Cables rise through the centre of a robot's turning waist. They need a fixed sleeve that keeps them off the rotating parts and keeps the gear grease in.

Heights are from the sleeve's lower stop, a ledge in the base with a 78 mm opening.
- The base offers a 90 mm bore from 0 to 21 mm high; the sleeve must stay fixed in it.
- From there up, the reducer and its gear leave a 96 mm bore.
- A rotary seal for a 90 mm shaft runs at 221 to 233 mm, at up to 120°/s.
- A plastic guard ring for the cables grips the top 8 mm, ending at 244 mm.
- The cables fill a circle of about 70 mm and twist by half a turn each way.
- 200 are needed each year.

Seal and surrounding bore leave little choice outside: 90 mm suits the seal and clears the 96 mm bore by 3 mm all round. A 6 mm wall leaves a 78 mm bore, level with the ledge's opening, so the cables meet no step and have 4 mm to spare round their 70 mm bundle.

The sleeve is turned from 304 stainless tube. It needs no coating that the seal's lip could wear through, and starting from tube saves boring out a bar.

From 2 to 22 mm up, the outside is ground to 90.06 mm for a press fit in the base. Above that the diameter drops to 90.00 mm and is ground up to 241 mm, so the seal has a smooth track. The outside is tapered at both ends, for entering the base below and the seal and guard above. The bore's upper edge has a 2 mm chamfer on the cables' side.

The model, in CadQuery:

```python
"""Cable tube."""

import cadquery as cq

WAIST_GAP = 70
SLIP = 0.03
DECK_H = 130
TUBE_D = 90
TUBE_WALL = 6
NECK_PLATE = 34

TUBE_TOP = DECK_H + 16
TUBE_L = NECK_PLATE - 6 + WAIST_GAP + TUBE_TOP
TUBE_STEPS = [(TUBE_D + 2 * SLIP, 2, 22), (TUBE_D, 23, TUBE_L - 3)]  # pressed into the base; under the seal

r, bore = TUBE_D / 2, TUBE_D / 2 - TUBE_WALL
tube = (
    cq.Workplane("XZ")
    .polyline([
        (bore, 0),
        (r - 1, 0),
        *[(d / 2, z) for d, *ends in TUBE_STEPS for z in ends],
        (r - 1.5, TUBE_L),
        (bore + 2, TUBE_L),
        (bore, TUBE_L - 2),
    ])
    .close()
    .revolve(360, (0, 0, 0), (0, 1, 0))
)

result = tube
```
